Under a robot's deck plate hangs a plastic box over a circuit board, and this part keeps spray and dust out of the joint between the two. From the box's centre, its opening measures 104 x 72 mm with 3 mm corners, and a flat rim 5 mm wide runs round it. Four round feet, 11 mm across, at 30 mm along and 47 across from the centre, meet the plate when the M4 screws are tight and hold the rim 2 mm off it. The box is opened now and then for service. 60 a year are needed.

The joint must seal with a light squeeze, because only four screws press a printed plastic rim. Closed-cell foam does that, and water can't soak through it.

It is cut 3 mm thick for the 2 mm gap, so it is squeezed by a third. The box's feet set that gap, and over-tight screws can't crush it further.

The ring follows the rim: 104 x 72 mm inside and 114 x 82 outside, with corners of 3 and 8 mm that keep it 5 mm wide all round. Its long edges lie 41 mm from the centre and the feet begin at 41.5, so the screws stay outside the seal and need no holes in it. A laser cuts the closed ring in one piece, without a joint that could leak.

CAD program (CadQuery, mm):

```python
"""Board gasket."""

import cadquery as cq

BOARD_SIZE = (100, 68)
BOX_WALL = 2
BOX_RIM = 5
BOX_GASKET = (3, 2)


def box_outline(out):
    """So far outside the room round the chassis board."""
    x, y = (size / 2 + BOX_WALL + out for size in BOARD_SIZE)
    return cq.Sketch().rect(2 * x, 2 * y).vertices().fillet(3 + out).reset()


def board_gasket():
    thick = BOX_GASKET[0]
    window = cq.Workplane("XY").placeSketch(box_outline(0)).extrude(thick)
    return cq.Workplane("XY").placeSketch(box_outline(BOX_RIM)).extrude(thick).cut(window)


result = board_gasket()
```
